A drone's camera and its two-axis mount, about 0.15 kg together, hang under a plate that itself hangs on four silicone dampers. The dampers stand at the corners of a 92 x 40 mm rectangle, whose centre is the datum; each snaps into the plate with a 5 mm neck made for sheet up to 1.5 mm thick. The mount's foot lies against the underside and is held by two 2.9 mm tapping screws from above, 7 mm to each side and 19 mm behind the datum. Rotor vibration must not be passed on or amplified. It flies outdoors, and 100 are needed each year.

The hanging weight is only 1.5 N, so the dampers set the thickness: 1.5 mm is the most their necks take, and the stiffest plate they allow. Phenolic laminate is light, does not corrode, and can be routed to shape with all its holes in one go and no tooling.

The outline is 104 x 52 mm. This leaves 3.5 mm between each 5 mm damper hole and the edges, enough to push a damper through without breaking out. The corners are rounded to 4 mm.

The two screw holes are 3.4 mm, clear of the tapping screws, which bite only in the mount.

Six slots of 18 x 7 mm take out about an eighth of the area. They stay 3 mm or more from the damper holes.

The model, in build123d:

```python
"""Camera plate."""

from build123d import *

M3_CLEAR = 3.4
THIN_PLATE_T = 1.5
CAMERA_Y = -233
DAMPER_NECK = 5
CAMERA_DAMPERS = (92, 40)
CAMERA_PLATE = (104, 52)
CAMERA_PLATE_Y = -230
CAMERA_SLOT, CAMERA_SLOTS = (18, 7), ((-32, -17), (32, -17), (-32, 14), (32, 14), (0, -17), (0, 0))
BRACKET_SCREWS = ((-7, 22), (7, 22))
SIDES = (1, -1)


def corners(size, x=0, y=0):
    return [(x + i * size[0] / 2, y + j * size[1] / 2) for i in SIDES for j in SIDES]


def round_holes(d, places):
    with Locations(*places):
        Circle(d / 2, mode=Mode.SUBTRACT)


with BuildPart() as plate:
    with BuildSketch():
        RectangleRounded(*CAMERA_PLATE, 4)
        with Locations(*CAMERA_SLOTS):
            SlotOverall(*CAMERA_SLOT, mode=Mode.SUBTRACT)
        round_holes(M3_CLEAR, [(x, y + CAMERA_Y - CAMERA_PLATE_Y) for x, y in BRACKET_SCREWS])
        round_holes(DAMPER_NECK, corners(CAMERA_DAMPERS))
    extrude(amount=THIN_PLATE_T)

result = plate.part
```
